- Job: hold the upper end of a printer's upright guide rod, and tie the gantry plate to the side plate behind it. One on the left, one on the right, in mirrored places; 600 a year.
- Datum: the lifting screw's axis.
- Rod: 8 mm, 17 mm outboard. Screw: M5, with a free upper end that may wander.
- Gantry: upright 3 mm plate, front face 29.5 mm behind. Its top edge carries the cap. It rises 3 mm higher from 18.5 mm outboard to its end, and again from 31 mm inboard. Captive M3 nut 6 mm inboard.
- Side plate: 3 mm, 45 mm inboard, running back from the gantry. It rises 3 mm higher for its first 10 mm. Captive M3 nut 51.5 mm behind.
- The rod pushes sideways with up to 10 N.
- Must come off with a hand key.

All the neighbours end at one level, so a flat plate can lie on them. It is laser cut from 3 mm S235, tumbled and coated. With nothing on either face, the same piece turned over serves the other side.

The raised edges do the locating. A 3.5 mm slot, open at the outer end, takes the gantry's tab. A second takes the side plate's. The inner part hooks round the gantry's raised beam with 0.25 mm of play. Two M3 screws then only hold the cap down, and it lifts off when they are out.

The rod's seat is cut at 8.2 mm for a close fit once coated, with 8.9 mm of plate in front and outside. In its own plane the plate is far stiffer than 10 N asks.

The screw's hole is 10 mm, so an M5 screw has 2.5 mm all round. Guiding it here would set it against the rod.

CAD program (CadQuery, mm):

```python
"""Top cap. About the Z motor's axis, with the rod at +x. It hooks round the gantry's beam and takes a tab of gantry and side plate."""

import cadquery as cq

T = 3  # plate thickness
PLAY = 0.5  # slot over tab; the powder coat takes 0.28 of it
M3_HOLE = 3.4
SIDE_X = 120.5  # middle of a side plate
ROD_SEAT_D = 8.2  # 8.06 once coated
Z_MOTOR_X, Z_AXIS_Y = 165.5, -29.5
Z_ROD_OFFSET = 17
EAR_TAB_X = 184
BEAM_X = 134.5  # the beam rises between the caps
SIDE_TAB_L = 10
CAP_OUTER_X, CAP_INNER_X, CAP_NOSE_X, CAP_FRONT_Y = 195.5, 109, 153, -42.5
CAP_REAR_Y = (16.5, 34.5, 12)  # at the outer edge, over the side plate, at the inner edge
CAP_R = 11
CAP_GANTRY_SCREW_X, CAP_SIDE_SCREW_Y = 159.5, 22
Z_SCREW_HOLE = 10


def outline(*corners):
    """A plate through corners (x, y), rounded at those given as (x, y, radius)."""
    plate = cq.Workplane("XY").polyline([c[:2] for c in corners]).close().extrude(T)
    for x, y, radius in (c for c in corners if len(c) == 3):
        plate = plate.edges(cq.selectors.NearestToPointSelector((x, y, T / 2))).fillet(radius)
    return plate


outer_y, peak_y, inner_y = CAP_REAR_Y
gap = PLAY / 2
cap = (
    outline((CAP_OUTER_X, CAP_FRONT_Y, CAP_R), (CAP_OUTER_X, outer_y, CAP_R), (SIDE_X, peak_y, 4), (CAP_INNER_X, inner_y, 8), (CAP_INNER_X, T + gap),
            (BEAM_X + gap, T + gap), (BEAM_X + gap, 0), (CAP_NOSE_X, CAP_FRONT_Y, CAP_R))
    .moveTo(EAR_TAB_X - gap, T / 2)
    .rect(CAP_OUTER_X - EAR_TAB_X + PLAY, T + PLAY, centered=(False, True))
    .cutBlind(T)
    .moveTo(SIDE_X, T)
    .rect(T + PLAY, SIDE_TAB_L + gap, centered=(True, False))
    .cutBlind(T)
    .pushPoints([(CAP_GANTRY_SCREW_X, T / 2), (SIDE_X, CAP_SIDE_SCREW_Y)])
    .circle(M3_HOLE / 2)
    .cutBlind(T)
    .translate((-Z_MOTOR_X, -Z_AXIS_Y, 0))
    .moveTo(0, 0)
    .circle(Z_SCREW_HOLE / 2)
    .cutBlind(T)
    .moveTo(Z_ROD_OFFSET, 0)
    .circle(ROD_SEAT_D / 2)
    .cutBlind(T)
)

result = cap
```
